- Needed: 4,000 a year, for both ends of a ball nut.
- Holds a plastic wiper in the nut's mouth. It carries no thrust, only the wiper and the grease behind it.
- Datum: the nut's end face, depths inwards.
- Mouth: 47 mm across, with a groove of 47.8 mm from 1 to 3 mm deep and a 0.2 mm chamfer at the edge.
- Wiper: 46.7 mm across, its face at 3.15 mm.
- A 31 mm shaft turns through the middle.
- Nothing may stand proud of the end face.
- Fitters push it in by hand, and take it out with circlip pliers with 1.3 mm tips, many times over.
- Grease, chips, coolant mist.

An ordinary circlip would sit in the groove and leave the mouth's edge open. This ring is stepped instead: a bead snaps into the groove, and a plain neck fills the mouth almost to the end face, 2.9 mm in all. A full 3 mm wouldn't stay flush: the bead is 1.95 mm long in a 2 mm groove, so the grease can push the ring out by 0.05 mm, and it would stand that much proud. At 2.9 mm the ring is still 0.05 mm below the end face when pushed out. The bead holds by 0.4 mm all round and has a 0.9 mm ramp that closes the ring as it is pushed in. The 43 mm bore overlaps the wiper by 1.85 mm and stays well clear of the shaft.

It must spring back each time, so it is turned from tempered 42CrMo4 tube, then slit and notched on the mill. The slit is 5 mm wide. Even fully shut, the bending stress is about 2 × 5 × 206,000 × 1.3 / (3π × 22.6²) = 560 MPa, which the tempered steel bears elastically. Two 1.5 mm notches beside the slit take the pliers' tips.

The part in build123d (millimetres):

```python
"""Retaining ring. A stepped snap ring for the nut's mouth; z = 0 is its inner face, 3 mm deep in the nut, and z points out to the end face."""

from build123d import *

MOUTH_D = 47
GROOVE_D = 47.8
GROOVE_W = 2
RING_BORE, RING_CHAMFER = 43, 0.3
RING_L, RING_PLAY, RING_LEAD, RING_GAP = 2.9, 0.05, 0.9, 5  # short enough to stay below the end face when pushed out by the play
PLIER_D = 1.5
PLIER_DEPTH = 1.1
PLIER_ANGLE = 12

bore, neck, bead, bead_l = RING_BORE / 2, MOUTH_D / 2 - RING_PLAY, GROOVE_D / 2, GROOVE_W - RING_PLAY
with BuildPart() as ring:
    with BuildSketch(Plane.XZ):
        Polygon((bore, 0), (neck, 0), (bead, RING_LEAD), (bead, bead_l), (neck, bead_l), (neck, RING_L),
                (bore + RING_CHAMFER, RING_L), (bore, RING_L - RING_CHAMFER), align=None)
    revolve(axis=Axis.Z)
    with Locations((bore, 0)):
        Box(bore, RING_GAP, 2 * RING_L, mode=Mode.SUBTRACT)
    with PolarLocations(bore + PLIER_DEPTH - PLIER_D / 2, 2, -PLIER_ANGLE, 2 * PLIER_ANGLE, endpoint=True):
        Hole(PLIER_D / 2)

result = ring.part
```
